- A sprung lever that locks a fuse's toggle while the link is whole, then throws out the link's tail.
- Datum: the axis of a 10 mm shaft on which it turns 65° downward.
- Toggle pocket: 20 mm wide, back wall and roof 9.5 mm from the axis; the back wall is the end stop.
- Spring on the shaft: 17 mm outside, 14.8 mm long. Its leg runs forward 8.5 mm below the axis to 26 mm, pushing down with 1.1 N m.
- Tail: 5 mm cable, coming down about 42 mm forward, then running back below to a stud. It must lie open, so that it can fly off.
- Tooth to block: 7 mm wide, front face 19.8 mm forward at 8.5 mm down, sloping back to 17.4 mm at 11.3 mm down, pushing forward with about 64 N (estimated). A shoulder 8.5 mm down, 20 to 26 mm forward, stops the armed lever.
- Contact fingers 23 mm apart must let it pass.
- Outdoors; 20,000 a year.

The lever must straddle a spring and still pass between fingers 23 mm apart. A channel of 1.5 mm stainless sheet does both: 19 mm outside, 16 mm inside. Stamping suits the volume, and the metal needs no coating that could wear or stick.

Two cheeks turn on the shaft in 10.2 mm holes. The web between them runs from 20 to 33 mm forward, with its upper face 8.5 mm down, where the spring's leg presses and the shoulder stops it. Its rear edge stands 0.2 mm in front of the tooth. The tooth's push passes 6.5 mm from the shaft's axis, so the shaft takes most of it and friction most of the rest.

In front, a 13 mm wide lip turns up with an outer radius of 4.5 mm, which spares the tail a sharp edge. The cheeks run on to 44.5 mm as ears that keep the cable from slipping sideways. Nothing closes over it, so it can fly off.

Behind the shaft, a slanted heel lands flat on the pocket's back wall after 65°.

The part in build123d (millimetres):

```python
"""Flipper."""

from math import cos, radians, sin
from build123d import *

SIDE = Plane((0, 0, 0), x_dir=(0, -1, 0), z_dir=(-1, 0, 0))


def polar(r, angle, centre=(0, 0)):
    return centre[0] + r * cos(radians(angle)), centre[1] + r * sin(radians(angle))


POCKET_R = 9.5
COIL_WIRE = 2.2
COIL_R = 7.4
FLIPPER_W, FLIPPER_T, FLIPPER_R, FLIP = 19, 1.5, 8.5, 65  # narrow enough to pass between the fingers, armed or blown
FLIPPER_WEB, FLIPPER_END, FLIPPER_H, HEEL_L = (20, 33), 44.5, -COIL_R - COIL_WIRE / 2, 7
LIP_START, LIP_R, LIP_FLAT = 2.5, 3, 4.5  # the tail lies open over this lip, between two ears
FLIPPER_HOLE = 10.2
LIP = ((FLIPPER_WEB[1], FLIPPER_H - FLIPPER_T / 2), 0, FLIPPER_T, [LIP_START, (90, LIP_R), LIP_FLAT])
HEEL = [polar(along, FLIP - 90, polar(POCKET_R, FLIP + 180)) for along in (0, HEEL_L)]  # meets the pocket's back when flipped
BEND_H = FLIPPER_H + FLIPPER_T
FLIPPER_CHEEK = [(u, h - FLIPPER_H + FLIPPER_T, *r) for u, h, *r in [
    (FLIPPER_WEB[1], BEND_H), (FLIPPER_END, BEND_H, 2), (FLIPPER_END, 1, 3), (6, FLIPPER_R, 10), (-FLIPPER_R, FLIPPER_R, 8), (-FLIPPER_R, -3.5, 5),
    (*HEEL[0], 3), (*HEEL[1], 1.5), (FLIPPER_WEB[0] - 4, BEND_H, 4), (FLIPPER_WEB[0], BEND_H)]]


def outline(corners):
    """A face through corners (x, y) or (x, y, radius)."""
    with BuildSketch() as face:
        Polygon(*[c[:2] for c in corners], align=None)
        for x, y, *r in corners:
            if r:
                fillet(face.vertices().sort_by_distance((x, y))[0], r[0])
    return face.sketch


def section(start, heading, t, run):
    """The side section of a bent strip."""
    with BuildSketch() as face:
        with BuildLine():
            ends = []
            for side in (t / 2, -t / 2):
                here, way = polar(side, heading + 90, start), heading
                ends.append(here)
                for step in run:
                    if isinstance(step, tuple):
                        turn, hand = step[0], 1 if step[0] > 0 else -1
                        r = step[1] + t / 2 - hand * side
                        centre = polar(r, way + 90 * hand, here)
                        middle, to = (polar(r, way - 90 * hand + part * turn, centre) for part in (0.5, 1))
                        ThreePointArc(here, middle, to)
                        here, way = to, way + turn
                    elif step:
                        Line(here, here := polar(step, way, here))
                ends.append(here)
            Line(ends[0], ends[2])
            Line(ends[1], ends[3])
        make_face()
    return face.sketch


def channel(width, t, web, cheek):
    """A web on z = 0 with two cheeks bent up at a radius of one thickness."""
    with BuildPart() as part:
        with BuildSketch(Plane.XZ.offset(web[0])):
            add(section((t / 2 - width / 2, 2 * t), -90, t, [0, (90, t), width - 4 * t, (90, t), 0]))
        extrude(amount=web[1] - web[0], dir=(0, -1, 0))
        with BuildSketch(SIDE.offset(width / 2 - t / 2), SIDE.offset(t / 2 - width / 2)):
            add(outline(cheek))
        extrude(amount=t / 2, both=True)
    return part.part


def slab(face, width):
    """A side outline, spread evenly across x."""
    return extrude(SIDE * face, amount=width / 2, both=True, mode=Mode.PRIVATE)


with BuildPart() as part:
    with Locations((0, 0, FLIPPER_H - FLIPPER_T)):
        add(channel(FLIPPER_W, FLIPPER_T, FLIPPER_WEB, FLIPPER_CHEEK))
    add(slab(section(*LIP), FLIPPER_W - 4 * FLIPPER_T))
    with Locations(Rot(0, 90, 0)):
        Hole(FLIPPER_HOLE / 2)

result = part.part
```
